Please design the lower half of a bench blotter, 300 a year. Datum: centre of the underside, x right, y back, in mm.

It carries:
- an electrode plate, 216 square, 1 thick, with a 6x12 stud below (flange 7.5x1) at (-81,-95);
- eight plate retainers, 5 mm heels level with the plate's seat, M3 screws entering 6, at (±100,±111), ±(7,-111), ±(111,7);
- three 3/8-16 studs, pulling up 100 N, at (-130,±130), (128,0);
- a 6 mm terminal post at (-81,-130), hexagon foot 8x1.5, ending level with the plate's stud; a strip and screw heads reach 3.4 lower;
- a cover over foam 14.5x50x1.5, centred (-81,-112.5), M3 screws 24x34 apart.

O-rings 6x1.5 seal post and stud. The lid lands on the rim with its own 1 mm plate 2 mm above ours; its skirts stand 278 apart. Catch 60 ml of methanol-bearing buffer.

The base must be flat, insulating and watertight, so it is milled from cast acrylic on both sides and annealed, because methanol crazes stressed acrylic. At 276 mm square it clears the skirts by 1 mm a side.

The tray is 4 mm deep: two 1 mm plates and the 2 mm gap. Round the plate's pad runs a channel 12 mm wide and 7 mm deep that holds 73 ml. Small lugs in it carry the retainers.

From below, a recess 8.4 mm wide takes the strip and keeps the post's hexagon from turning. The 22 mm thickness gives this recess 7.5 mm of depth and still leaves 3.5 mm under the channel. A pocket 1 mm deep squeezes the foam by a third.

O-ring seats of 8.4 mm leave 1.2 mm round each shank, a 20% squeeze. The M3 holes are blind and 8 mm deep, which leaves 2 mm for chips.

The part in CadQuery (millimetres):

```python
"""Base."""

import math

import cadquery as cq

FOOT_H = 8
BASE_W, BASE_H, BASE_R, EDGE_BREAK = 276, 22, 3, 0.5
TRAY_W, TRAY_DEPTH, TRAY_R = 240, 4, 8  # the empty plates close to 2
DRAIN_DEPTH, DRAIN_R, LUG_R = 7, 1, 3.5  # the drip channel round the anode pad holds 73 ml; lugs carry the retainers
RECESS_W, RECESS_L, RECESS_R = 8.4, 44.6, 2.5  # room for the anode link; it takes the post's hexagon and keeps it from turning
GASKET_W = 14.5
GASKET_R = 4
GASKET_DEPTH, GASKET_PLAY = 1, 0.5  # squeezed by a third when the cover seats
COVER_L = 50
COVER_PITCH = (24, 34)
PLATE_W, PLATE_R = 216, 1
SCREW_LINE = 111
SCREW_END = 100
SCREW_STAGGER = 7
SCREW_D = 3
SCREW_HOLE = 8
CATHODE_SCREWS = [(s * x, s * y) for s in (1, -1) for x, y in (
    (SCREW_LINE, SCREW_END), (SCREW_LINE, -SCREW_STAGGER), (SCREW_LINE, -SCREW_END), (SCREW_STAGGER, SCREW_LINE))]
ANODE_SCREWS = [(y, x) for x, y in CATHODE_SCREWS]
LUG_ROOT_R = SCREW_LINE - PLATE_W / 2
STUD_D = 9.525
STUD_CORNER, STUD_SIDE = 130, 128
STUDS = [(-STUD_CORNER, -STUD_CORNER), (-STUD_CORNER, STUD_CORNER), (STUD_SIDE, 0)]
ANODE_AT = (-81, -130)
SHANK_HOLE = 6.2
WELD_STUD_L = 12
WELD_FLANGE_T = 1
SEAT_D = 8.4
SEAT_DEPTH = 2.2
WELD_SEAT_DEPTH = SEAT_DEPTH + WELD_FLANGE_T
POST_FOOT = 1.5
LINK_L = 35
BUSH_AT = (ANODE_AT[0], ANODE_AT[1] + LINK_L)
LINK_AT = (ANODE_AT[0], ANODE_AT[1] + LINK_L / 2)
COVER_SCREWS = [(LINK_AT[0] + u * COVER_PITCH[0] / 2, LINK_AT[1] + v * COVER_PITCH[1] / 2) for u in (-1, 1) for v in (-1, 1)]
GASKET_END = LINK_AT[1] + COVER_L / 2 + GASKET_PLAY  # its seat runs out through the front
RIM_Z = FOOT_H + BASE_H
PAD_Z = RIM_Z - TRAY_DEPTH
POST_Z = PAD_Z - WELD_STUD_L
RECESS_DEPTH = POST_Z + POST_FOOT - FOOT_H


def rounded_block(width, length, height, radius, at=(0, 0, 0)):
    """A block standing on the given point, with its upright edges rounded."""
    return (
        cq.Workplane("XY")
        .box(width, length, height, centered=(True, True, False))
        .edges("|Z")
        .fillet(radius)
        .translate(at)
    )


def anode_pad():
    """As large as the plate, with a lug under each retainer."""
    pad = rounded_block(PLATE_W, PLATE_W, DRAIN_DEPTH, PLATE_R)
    root = LUG_R + LUG_ROOT_R
    mid = LUG_ROOT_R * math.sqrt(0.5)
    lug = (
        cq.Workplane("XY")
        .moveTo(-root, -2 * LUG_ROOT_R)
        .lineTo(-root, -LUG_ROOT_R)
        .threePointArc((-root + mid, -mid), (-LUG_R, 0))
        .threePointArc((0, LUG_R), (LUG_R, 0))
        .threePointArc((root - mid, -mid), (root, -LUG_ROOT_R))
        .lineTo(root, -2 * LUG_ROOT_R)
        .close()
        .extrude(DRAIN_DEPTH)
    )
    for x, y in ANODE_SCREWS:
        if abs(y) == SCREW_LINE:
            turn = 0 if y > 0 else 180
        else:
            turn = -90 if x > 0 else 90
        pad = pad.union(lug.rotate((0, 0, 0), (0, 0, 1), turn).translate((x, y, 0)))
    return pad


base = rounded_block(BASE_W, BASE_W, BASE_H, BASE_R).faces(">Z").edges().chamfer(EDGE_BREAK)
rim = cq.Workplane("XY", origin=(0, 0, BASE_H))
pad = cq.Workplane("XY", origin=(0, 0, BASE_H - TRAY_DEPTH))

tray = rounded_block(TRAY_W, TRAY_W, TRAY_DEPTH, TRAY_R, (0, 0, BASE_H - TRAY_DEPTH))
drain = (
    rounded_block(TRAY_W, TRAY_W, DRAIN_DEPTH, TRAY_R)
    .cut(anode_pad())
    .faces("<Z")
    .edges()
    .fillet(DRAIN_R)
    .translate((0, 0, BASE_H - TRAY_DEPTH - DRAIN_DEPTH))
)
recess = rounded_block(RECESS_W, RECESS_L, RECESS_DEPTH, RECESS_R, (*LINK_AT, 0))
gasket_seat = rounded_block(
    GASKET_W + 2 * GASKET_PLAY, 2 * COVER_L, GASKET_DEPTH, GASKET_R, (LINK_AT[0], GASKET_END - COVER_L, 0)
)
cover_holes = cq.Workplane("XY").pushPoints(COVER_SCREWS).circle(SCREW_D / 2).extrude(SCREW_HOLE)

base = base.cut(tray).cut(drain).cut(recess).cut(gasket_seat).cut(cover_holes)
base = base.copyWorkplane(rim).pushPoints(STUDS).hole(STUD_D)
base = base.copyWorkplane(rim).pushPoints([ANODE_AT]).cboreHole(SHANK_HOLE, SEAT_D, SEAT_DEPTH)
base = base.copyWorkplane(pad).pushPoints(ANODE_SCREWS).hole(SCREW_D, SCREW_HOLE)
base = base.copyWorkplane(pad).pushPoints([BUSH_AT]).cboreHole(SHANK_HOLE, SEAT_D, WELD_SEAT_DEPTH)

result = base
```
